The emptying station of a robot vacuum has a tall, gently bowed front. This panel covers its joints and carries the status light.

Datum: floor under the station's centre, z up, in mm.
- Body: 264 wide; its front bows forward to 87.5 mm from the centre and leans back 0.6° toward the floor.
- To be covered across the front: joints at z 149 and 170, and a cable hole at z 139.5.
- Keep clear: the robot's niche, up to z 128, and the lid with its finger grip, from z 308. The grip is a lip 46 mm wide that stands 2.5 mm out from the body and is lifted from below.
- Lamp: 21 × 4 × 1.4 mm on the body's face, centred at z 286, with two 0.9 mm wires from the hole.
- Light bar: 20.06 × 3.06 mm at its flange, with round ends, pressed in from behind; its flange is 1 mm thick.
- No screws may show.
- 50,000 a year.

From z 133 to 293 the panel covers both joints and the cable hole, and keeps 5 mm from the niche and 15 mm from the lid. It is 240 mm wide, and ends a few millimetres after the body's corners begin to turn.

The lid's grip sets the top edge: a fingertip needs about 15 mm under the lip, and the panel stands 2.5 mm further out than the lip. A gap of 5 mm, as at the niche, would be 10 mm too small. The light bar's flange ends at z 288.5 and clears the rim by 1.8 mm.

Lamp and wires need room behind it. The face stands 5 mm proud of the body and is 2 mm thick, which leaves a hollow 3 mm deep. The lamp and the light bar's flange take 2.4 mm of that.

Its back edge follows the body's curve, so the rim lies close all round and can be glued; no screw shows. The glue goes only above the joint at z 170, so that the station can still be opened. The corners have a 24 mm radius. A slot of 20 × 3 mm grips the light bar.

A bowed shell with a rim is a natural moulding. PC-ABS keeps its shape and takes knocks. It draws straight forward, with 1° on the rim and an edge gate at one side.

CAD program (CadQuery, mm):

```python
"""Front panel."""

import math
import cadquery as cq

WALL = 2
DRAFT = 0.6  # degrees
STATION_W = 264
STATION_D = 175
LID_Z = 308
PANEL_X, PANEL_Z, PANEL_PROUD, LIGHT_BAR = 120, (133, 293), 5, (-10, 10, 284.5, 287.5)  # the top edge leaves a finger 15 under the lid's lip


def lean(height):
    return height * math.tan(math.radians(DRAFT))


def station_plan(t=0.0):
    x, y = STATION_W / 2 - t, STATION_D / 2 - t
    front = x - lean(2 * y - 21)  # the sides draw in by the draft angle toward the front
    return (
        cq.Sketch()
        .segment((-front, y - 21), (-x, -y))
        .segment((-x, -y), (x, -y))
        .segment((x, -y), (front, y - 21))
        .arc((front, y - 21), (0, y), (-front, y - 21))
        .assemble()
        .vertices("<Y")
        .fillet(14 - t)
        .reset()
        .vertices(">Y")
        .fillet(21 - t)
        .reset()
    )


def station_body(t):
    """The station's outer form, t inside its skin."""
    return (
        cq.Workplane("XY", origin=(0, 0, LID_Z))
        .placeSketch(station_plan(t))
        .extrude(-LID_Z, taper=DRAFT)
    )


def panel_block(inset, r):
    """The panel's outline, drawn out toward the front; it narrows on the way."""
    z0, z1 = PANEL_Z
    outline = (
        cq.Sketch()
        .rect(2 * (PANEL_X - inset), z1 - z0 - 2 * inset)
        .vertices()
        .fillet(r)
        .reset()
    )
    return (
        cq.Workplane("XZ", origin=(0, 50, (z0 + z1) / 2))
        .placeSketch(outline)
        .extrude(-50, taper=1)
    )


x0, x1, z0, z1 = LIGHT_BAR
light_slot = (
    cq.Workplane("XZ", origin=((x0 + x1) / 2, 80, (z0 + z1) / 2))
    .slot2D(x1 - x0, z1 - z0)
    .extrude(-20)
)

panel = (
    station_body(-PANEL_PROUD)
    .intersect(panel_block(0, 24))
    .cut(station_body(WALL - PANEL_PROUD).intersect(panel_block(WALL, 22)))
    .cut(station_body(0))
    .cut(light_slot)
)

result = panel
```
